We need a rail that ties a nylon fairing to two sections of a 260 mm pressure hull, one on each side of the vehicle, 20 a year. It lies along the hull, just under a thruster's arm.

Measure from the foremost fixing. The hull has blind M4 threads, 7.2 mm deep, at 0, 164 and 299 mm; the fairing has an M4 insert at 462 mm, 6 mm long in a hole 8 mm deep, flush with the face of a round pad 13 mm across that is level with the hull's surface. The hull's own joint lies at 107 mm and the fairing's edge at 399 mm. On the upper side nothing may reach further than 7.5 mm from the line of screws. The thruster's load goes through another bracket, so this piece sees only knocks and handling. It lives in sea water, and ropes will drag across it. The screws are stainless steel, and the hull carries zinc anodes.

Four screws in one line and no curve along the hull make this a piece of flat bar. I mill it from 6061-T6, the hull's own kind of metal, and anodise it black. The seats of the three hull screws are masked and stay bare, so that the screws join the bar to the hull's anodes, which protect it where a rope has scratched it. Sealant on the threads and under the heads keeps the sea out.

The bar is 10 mm wide and 20 mm high. That is 5 mm each side of the screws, inside the 7.5 mm limit. The underside stays flat: on a 130 mm radius a 10 mm width leaves only 5²/260 = 0.1 mm at the edges, not worth a curved cut.

Each M4 × 20 screw bears 14 mm above the hull, so 6 mm of it enters the hull's 7.2 mm thread, or fills the fairing's 6 mm insert, and doesn't bottom. Its head sinks into a 7.6 mm counterbore, 2 mm below the top, where a rope can't catch it. That leaves 1.2 mm of wall beside the two middle heads. The ends swell to 13 mm rounds, which match the fairing's pad, and blend into the bar with 5 mm fillets.

Sharp edges would fray a rope or cut a hand. So the outer edges of the bar's top have a 0.8 mm radius, all the way round, which leaves 0.4 mm of flat beside the two middle heads.

The part in CadQuery (millimetres):

```python
"""Root strip. A rail under the pylon's root: it ties the fairing and two hull sections together."""

import math
import cadquery as cq

CLEAR = {2: 2.4, 3: 3.4, 4: 4.5, 5: 5.5, 6: 6.6, 8: 9}
AFT_RIBS, MID_RIB = (196, 331), 32
STRIP_H = 20
STRIP_T = 10
STRIP_END_D = 13
STRIP_SEAT = 14
STRIP_END = 494
STRIP_SCREWS = (MID_RIB, *AFT_RIBS, STRIP_END)

STRIP_SINK_D, STRIP_FILLET = 7.6, 5
STRIP_EDGE = 0.8  # round the top, where ropes drag across

length = STRIP_END - MID_RIB
end_r, half_t = STRIP_END_D / 2, STRIP_T / 2
neck = math.sqrt(end_r**2 - half_t**2)  # where the sides run into the round ends

strip = (
    cq.Workplane("XY")
    .moveTo(neck, half_t)
    .lineTo(length - neck, half_t)
    .threePointArc((length + end_r, 0), (length - neck, -half_t))
    .lineTo(neck, -half_t)
    .threePointArc((-end_r, 0), (neck, half_t))
    .close()
    .extrude(STRIP_H)
    .edges("|Z")
    .fillet(STRIP_FILLET)
    .faces(">Z")
    .edges()
    .fillet(STRIP_EDGE)
)

result = (
    strip.faces(">Z")
    .workplane(origin=(0, 0, STRIP_H))
    .pushPoints([(y - MID_RIB, 0) for y in STRIP_SCREWS])
    .cboreHole(CLEAR[4], STRIP_SINK_D, STRIP_H - STRIP_SEAT)
)
```
